On each side of a drone's camera head, the end of a fork carries the head's tilt axis, and this cap covers that end against rain. From the fork's outer face, on the axis: two M3 threads lie 13 mm to either side, in line with the fork's arm; the arm is 22 mm wide and 8 mm thick and leaves to one side only, while its square end reaches 17 mm past the axis on the other; the turning head's flat side is 9.5 mm further in, with an opening up to 42 mm across. On one side a 17 mm axle with an 11 mm bore ends 0.6 mm below the face and must not slide out. A glued disc, 36 mm across and 1 mm thick, hides the screws; 240 caps are needed a year.

The cap must shield a joint that turns without touching it, and hold the axle in. It carries almost no load, so I print it in PA12.

It is a 50 mm disc with a 2 mm skirt that reaches 8.7 mm inward past the fork. That leaves 0.8 mm to the turning head. The skirt's inside is 46 mm across, so it surrounds the 42 mm opening and sheds most of the rain. One notch, 22.6 mm wide, lets the fork's arm out. The cap is no seal: drops that slant towards the head by up to 11 degrees can pass straight through the 0.8 mm gap, and in the notch 1.5 mm stays open between arm and head. Whatever sits in the opening must therefore stand wetting, and any hole from there into the head must be sealed.

The inner face lies flat on the fork. A 12 mm recess at its centre is smaller than the 17 mm axle, so a ring of solid face keeps the axle from leaving while its 0.6 mm of float remains.

The screw heads sit on 3 mm of nylon in counterbores, below a recess 36.4 mm across and 1 mm deep for the disc. The outer edge is sloped.

CAD program (CadQuery, mm):

```python
"""Pitch cap. z = 0 lies on the fork's outer face."""

import cadquery as cq

FORK_T, FORK_HALF, FORK_IN = 8, 11, 48.5
CAP_R = 25
CAP_H = 6.5
CAP_BOLT = 13
HEAD_HALF = (47, 44)
M3_CLEAR = 3.4

FORK_OUT = FORK_IN + FORK_T

skirt = HEAD_HALF[0] + 0.8 - FORK_OUT

cap = (
    cq.Workplane("XZ")
    .polyline([
        (23, skirt), (CAP_R, skirt), (CAP_R, 1.5), (20, CAP_H), (18.2, CAP_H),
        (18.2, CAP_H - 1), (0, CAP_H - 1), (0, 0), (23, 0),
    ])
    .close()
    .revolve(360, (0, 0, 0), (0, 1, 0))
    .edges(cq.selectors.BoxSelector((-1, -1, 1), (1, 1, 2)))
    .fillet(2)
)

cap = cap.cut(
    cq.Workplane("XY", origin=(0, 0, skirt))
    .box(30, 2 * (FORK_HALF + 0.3), -skirt, centered=(False, True, False))
)
cap = cap.cut(cq.Workplane("XY").circle(12 / 2).extrude(3.5))
cap = (
    cap.copyWorkplane(cq.Workplane("XY", origin=(0, 0, CAP_H)))
    .pushPoints([(-CAP_BOLT, 0), (CAP_BOLT, 0)])
    .cboreHole(M3_CLEAR, 6.4, CAP_H - 3)
)

result = cap
```
